Over the knuckle of a powered glove, this part joins the flat back of the hand to the arched cover of the finger. The datum is the middle of the first actuator holder, at the part's outer face. The next holder stands 20.4 mm ahead in the open hand. There the part meets an arched cover 25 mm wide at its hem and 7.5 mm deep, with sides sloping 12° and a 1.5 mm wall. At the datum it lies on the hand's flat back. The hand's cloth ends there, and the finger's blank runs on 10 mm beneath it and is sewn to it. The knuckle bends 35° about an axis 4.3 mm under the outer face. Firm holders sit on the part at both ends, each 7.5 mm long. It touches a sweating hand and is washed weekly; the yearly need is 60,000.

Two shapes have to run into each other within 20.4 mm, and the outer face has to lengthen as the knuckle bends: 4.3 mm x 0.61 rad = 2.6 mm. Most of that falls on the 12.9 mm between the holders, about 20%. Foam 1.5 mm thick, with a facing that stretches along the finger and is firm across it, allows this and keeps its width. It is die-cut as part of the finger's one blank and set to its arch.

At the front end the section is the full arch, 25 mm wide and 7.5 mm deep, with 4 mm shoulders. Toward the hand the arch spreads by 3.5 mm a side while the piece stays about 25 mm wide. Keeping that width by shaving the sides from outside would leave them only 0.5 mm thick halfway along at 4.3 mm depth, and nothing at 6.8 mm, which no die can cut from a 1.5 mm sheet. The inner face therefore stops 11.1 mm from the middle, and the sides keep their full 1.5 mm within the 25.2 mm width. Their lower edge is cut square and rises from 7.5 mm deep at the front end, through 3.9 mm halfway, to 1.8 mm at the datum: the strip's own 1.5 mm and the 0.3 mm by which its shoulder still falls there. Halfway, the edge rests on the finger's 1 mm tension cord, whose middle lies on the bending axis, 4.3 mm deep; an edge at 4.5 mm would cut 0.7 mm into it. So the sides run out, and the rear end is almost a flat strip that lies on the hand without a ridge. The length runs 0.35 mm past each end, into the cloth that continues there. The blank's 10 mm lap under the hand's cloth is not drawn and must be added to the die's outline.

The part in CadQuery (millimetres):

```python
"""Finger root backing."""

import math
import cadquery as cq

BACKING = 1.5
PLAY = 0.2
AXIS_H, BENT_BACK = 10.2, 5  # degrees that each section is bent back in the open hand
LONG_SECTION = 12  # length of the fold between two holders in the open hand
COLLAR_L = 7.5

WIDTH, HEM, SKIRT, SHOULDER = 25, 7.5, 12, 4
NOSE_FLAT = 4
ROOT_SPREAD = 3.5
ROOT_EDGE = (1.8, 3.9)  # depth of the sides' lower edge at the datum, and halfway, where it rests on the finger's cord
HEM_LAP = 2.5
JOIN_LAP = 0.35


def span():
    """The length of cloth from the datum to the next station."""
    half, bend = (COLLAR_L + LONG_SECTION) / 2, math.radians(BENT_BACK / 2)
    return 2 * (half * math.cos(bend) + AXIS_H * math.sin(bend))


def rounded(corners, radius):
    """A sketch from corners (x, y), all rounded by radius."""
    return cq.Sketch().polygon(corners + corners[:1]).vertices().fillet(radius)


def backing_hood(length, inset=0.0):
    """The room that the backing arches over: a flat crown, round shoulders and ends, and sides that slope out past the hem.
    Toward the wrap the root's sides spread out, so that it lies flat on the back of the hand."""
    slope, spread, past = math.tan(math.radians(SKIRT)), ROOT_SPREAD / length, WIDTH / 2
    sections = []
    for z in (-HEM - HEM_LAP, -inset):
        less = (z + HEM) * slope + inset
        x0, x1 = -past + less, length + past - less
        y0, y1 = (WIDTH / 2 - less + spread * (length - x) for x in (x0, x1))
        radius = (WIDTH - NOSE_FLAT) / 2 - less - spread * past
        outline = rounded([(x0, -y0), (x1, -y1), (x1, y1), (x0, y0)], radius)
        sections.append(outline.moved(cq.Location(cq.Vector(0, 0, z))))
    return (
        cq.Workplane("XY")
        .placeSketch(*sections)
        .loft(ruled=True)
        .faces(">Z")
        .edges()
        .fillet(SHOULDER - inset)
    )


length = span()
outside, inside = backing_hood(length), backing_hood(length, BACKING)
rear, halfway = ROOT_EDGE

# it stops short of the piece's width by the sheet's thickness, so that the sides keep it
room = inside.intersect(cq.Workplane("XY").box(4 * length, WIDTH + PLAY - 2 * BACKING, 4 * HEM))

bounds = (
    cq.Workplane("XY")
    .box(length + 2 * JOIN_LAP, WIDTH + PLAY, 2 * HEM, centered=(False, True, False))
    .translate((-JOIN_LAP, 0, -HEM))
)

# all that lies below the sides' rising edge
below = (
    cq.Workplane("XZ")
    .polyline([
        (-length, -rear),
        (0, -rear),
        (length / 2, -halfway),
        (length, -HEM),
        (length, -2 * HEM),
        (-length, -2 * HEM),
    ])
    .close()
    .extrude(WIDTH, both=True)
)

result = outside.cut(room).intersect(bounds).cut(below)
```
